Small flows are set by lifting this piece out of a sharp-edged orifice. Depths are below the shoulder where it meets the stem, valve shut.

The stem has a 3.0 mm socket, 7.6 mm deep to its drill point, and the piece must stay in it for life. The body is 316 with an 8.5 mm bore, whose floor is at 7.2 mm. In that floor is the orifice, 1.45 mm across, drilled to full width down to 12.46 mm. A 2.5 mm outlet hole leaves the bore sideways, its axis at 5.7 mm.

Six turns lift the stem 3.81 mm; a stop ends travel at 4.13 mm. The opening should grow almost evenly to about 0.42 mm², and close to almost nothing when shut. The stem has no other guide near the orifice. A bellows above must fill and empty past this piece. It works in clean gas, without lubricant. Volume: 3,000 a year.

An opening of 0.42 mm² round a 1.45 mm orifice is a ring gap of 0.10 mm. Spread over 3.81 mm of lift, that makes a cone of 3° in all. It reaches 4.7 mm below the orifice's edge, so 0.6 mm is still inside at the stop.

The piece also has to guide itself. A land 4 mm long runs in the 8.5 mm bore with 0.03 mm of play, and ends 0.45 mm above the outlet hole. A flat milled 3.8 mm from the axis lets gas pass to the bellows.

Gas contact calls for 316, but dry 316 on 316 galls. So the land and cone get 0.01 mm of hard chrome, and the steel is cut that much smaller.

I turn it from bar, then grind cone, land and shank in one holding to keep them on one axis. The shank is 3.03 mm, a press fit in the socket.

CAD program (OpenSCAD, mm):

```openscad
// Needle.

$fn = 96;
eps = 0.01;

EDGE = 0.3;
GUIDE_D = 8.5;
ORIFICE_D = 1.45;
SHANK_D = 3;
SHANK_L = 6;
GRIP = 0.03;
// the needle's chromed land guides it just over the seat
LAND_L = 4;
LAND_GAP = 3.2;
LAND_PLAY = 0.03;
VENT_FLAT = 3.8;
TAPER = 3;
NEEDLE_IN = 4.7;
CHROME = 0.01;  // with its hard chrome, the cone just fills the orifice at the closing stop
CONE = [for (z = [-NEEDLE_IN, LAND_GAP])
    [ORIFICE_D / 2 - CHROME + z * tan(TAPER / 2), z - LAND_GAP - LAND_L]];
LAND_R = (GUIDE_D - LAND_PLAY) / 2 - CHROME;
SHANK_R = (SHANK_D + GRIP) / 2;
LAND = [[LAND_R - EDGE, -LAND_L], [LAND_R, EDGE - LAND_L], [LAND_R, -EDGE]];
NEEDLE_SHANK = [[LAND_R - EDGE, 0], [SHANK_R, 0], [SHANK_R, SHANK_L - 0.6], [SHANK_R - 0.2, SHANK_L]];

// Revolves an outline, closed to the axis at both ends, about the upright axis.
module turned(outline) {
    ends = [[0, outline[len(outline) - 1][1]], [0, outline[0][1]]];
    rotate_extrude()
        polygon(concat(outline, ends));
}

module needle() {
    difference() {
        turned(concat(CONE, LAND, NEEDLE_SHANK));
        // vents the bellows
        translate([-GUIDE_D / 2, -VENT_FLAT - GUIDE_D, -LAND_L - eps])
            cube([GUIDE_D, GUIDE_D, LAND_L + 2 * eps]);
    }
}

needle();
```
